- This plate closes a quadcopter's arm clamp from above and carries its electronics and tail.
- Datum: middle of the flight boards; x right, y toward the tail.
- Clamp: 9.95 mm sleeves at (±23.5, 0) and 3 mm dowels at (±3.5, 0) enter from below. 11.5 mm bolt heads bear on top. Spare 3.5 mm holes at (±14.5, 0) run through the whole clamp.
- Flight boards: centred squares of 20 and 30.5 mm for M3, and 25.5 mm for M2.
- Video transmitter: M2 squares of 20 and 25.5 mm about (0, 40.5).
- Standoffs, M2, at (±10, 20.5) and (±8, 63.5), carry the plate above.
- Leads must pass on the centre line.
- Load: a battery pressing with 22 N at full throttle, partly through the rear standoffs.
- Weight matters throughout. The yearly need is 400.

The weak place is the rear row of the 30.5 mm square. Two screw holes and an 8 mm lead hole leave about 23 mm of the plate's 37 mm width. With all 22 N on the rear standoffs, 48 mm behind this row, it bends at 22 × 48 / (23 × 2² / 6) = 69 MPa. The holes raise that about 1.6 times at their edges, so I estimate up to 110 MPa there, to be tested. Phenolic laminate would break near 100 MPa, so the plate is 2 mm aluminium 7075-T6.

Alloy is heavy, so windows open the tail and pockets 1.2 mm deep lighten the underside. They leave a 0.8 mm skin and keep away from the neck, the rim and the screw seats.

The plate is milled with its underside up. Pockets, sleeve bores and dowel holes are then cut in one set-up. The dowel holes are 3.05 mm, a sliding fit, so the plate lifts off for service. Sleeve bores have only a 0.15 mm lead-in, because the sleeve bears on a short length here.

The part in CadQuery (millimetres):

```python
"""Middle plate. Upper jaw of the arm clamp; it carries the stack, and the video transmitter on its tail."""

import math

import cadquery as cq

PLATE_T = 2  # bottom, middle and top plate, and braces
CORNER_R = 1.1  # smallest inside radius of a routed piece
M2_CLEAR = 2.2
M3_CLEAR = 3.2
STACKS = [(20, M3_CLEAR), (25.5, M2_CLEAR), (30.5, M3_CLEAR)]  # flight stack squares: pitch, hole
VTX_SQUARES = [20, 25.5]  # video transmitter squares, M2
VTX_Y = 40.5
BOLT_X = 23.5
PIN_X = 3.5
PIN_SLIP_D = 3.05
SPARE_X, SPARE_D = 14.5, 3.5  # spare hole through the arm clamp
MIDDLE_POST = (10, 20.5)
REAR_POST = (8, 63.5)
EAR = [(33, -8.7, 8.3), (33, 7.2, 8.3), (19.6, 12.2, 4)]
MIDDLE_PLATE = [(0, -4.6, CORNER_R), (5, -14.2, 3), (10.8, -15.4, 2), (12.8, -18.7, 2.5), (18.2, -18.7, 3.3), (20, -9.9, 6), *EAR,
                (17.6, 18, 10), (15.2, 24.6, 5), (15.2, 28.9, 3), (11.4, 33, 6), (11.4, 48, 6), (16.2, 53.2, 2.6), (11.2, 57.6, 5),
                (11.2, 66.6, 3), (4.5, 66.6, 2), (0, 62, 4)]  # its tail end
DECK_HOLES = [(16, 8), (27.5, 4)]  # lead holes on the centre line: y, diameter
TAIL_SIDE_WINDOW = [(7.4, 29.5, CORNER_R), (7.4, 49, CORNER_R), (3.2, 41.5, 2), (3.2, 33.5, 2)]
TAIL_WINDOW = [(0, 40, 1.5), (8, 55, 1.5)]
DECK_SKIN = 0.8
DECK_SIDE_POCKETS = [[(0.6, 2.8), (16.4, 2.8), (16.4, 7), (0.6, 7)], [(6.2, -1.8), (11.7, -1.8), (11.7, 1.8), (6.2, 1.8)],
                     [(0.3, -2.8), (16.4, -2.8), (19.6, -7), (2.5, -7)], [(13.2, -8), (22.5, -8), (17.3, -13.4)]]
DECK_MIDDLE_POCKETS = [[(2.2, 31), (2.2, 40.6)], [(10.1, 56.1), (10.1, 60), (3, 62.6)]]
SEAT_D = 10  # bore for the sleeve in bottom plate, arm and middle plate
SEAT_LEAD = 0.15  # on the sleeve's end and in its seats: small, as the middle plate bears on what is left


def outline(corners):
    """A closed wire through corners (x, y, radius)."""
    arcs = []
    for i, (x, y, r) in enumerate(corners):
        corner = cq.Vector(x, y)
        back = (cq.Vector(*corners[i - 1][:2]) - corner).normalized()
        ahead = (cq.Vector(*corners[(i + 1) % len(corners)][:2]) - corner).normalized()
        half_angle = back.getAngle(ahead) / 2
        setback = r / math.tan(half_angle)
        middle = corner + (back + ahead).normalized() * (r / math.sin(half_angle) - r)
        arcs.append((corner + back * setback, middle, corner + ahead * setback))
    end = arcs[-1][2]
    path = cq.Workplane("XY").moveTo(end.x, end.y)
    for start, middle, end in arcs:
        path = path.lineTo(start.x, start.y).threePointArc(middle, end)
    return path.close()


def both_sides(half):
    """The corners of a right half, and their mirror images on the left."""
    return half + [(-x, y, r) for x, y, r in reversed(half) if x]


def with_radius(points, radius):
    return [(x, y, radius) for x, y in points]


def pair(x, y):
    return [(x, y), (-x, y)]


def square(pitch, y=0):
    """The corners of a hole square centred at (0, y)."""
    return pair(pitch / 2, y - pitch / 2) + pair(pitch / 2, y + pitch / 2)


plate = outline(both_sides(MIDDLE_PLATE)).extrude(PLATE_T)
plate = plate.cut(outline(both_sides(TAIL_WINDOW)).extrude(PLATE_T))
for side in (1, -1):
    plate = plate.cut(outline([(side * x, y, r) for x, y, r in TAIL_SIDE_WINDOW]).extrude(PLATE_T))

plate = plate.faces(">Z").workplane(origin=(0, 0, 0))
for pitch, d in STACKS:
    plate = plate.pushPoints(square(pitch)).hole(d)
# the spare holes pass through the whole arm clamp
plate = plate.pushPoints(pair(SPARE_X, 0)).hole(SPARE_D)
plate = plate.pushPoints(pair(*MIDDLE_POST) + pair(*REAR_POST)).hole(M2_CLEAR)
for pitch in VTX_SQUARES:
    plate = plate.pushPoints(square(pitch, VTX_Y)).hole(M2_CLEAR)
for y, d in DECK_HOLES:
    plate = plate.pushPoints([(0, y)]).hole(d)
plate = plate.pushPoints(pair(BOLT_X, 0)).hole(SEAT_D)
plate = plate.pushPoints(pair(PIN_X, 0)).hole(PIN_SLIP_D)

plate = (
    plate.faces("<Z")
    .edges("%CIRCLE")
    .filter(lambda e: len(e.Vertices()) == 1 and min(abs(e.radius() - d / 2) for d in (SEAT_D, PIN_SLIP_D)) < 0.001)
    .chamfer(SEAT_LEAD)
)

pockets = [[(side * x, y, CORNER_R) for x, y in pocket] for pocket in DECK_SIDE_POCKETS for side in (1, -1)]
pockets += [both_sides(with_radius(pocket, CORNER_R)) for pocket in DECK_MIDDLE_POCKETS]
for pocket in pockets:
    plate = plate.cut(outline(pocket).extrude(PLATE_T - DECK_SKIN))

result = plate
```
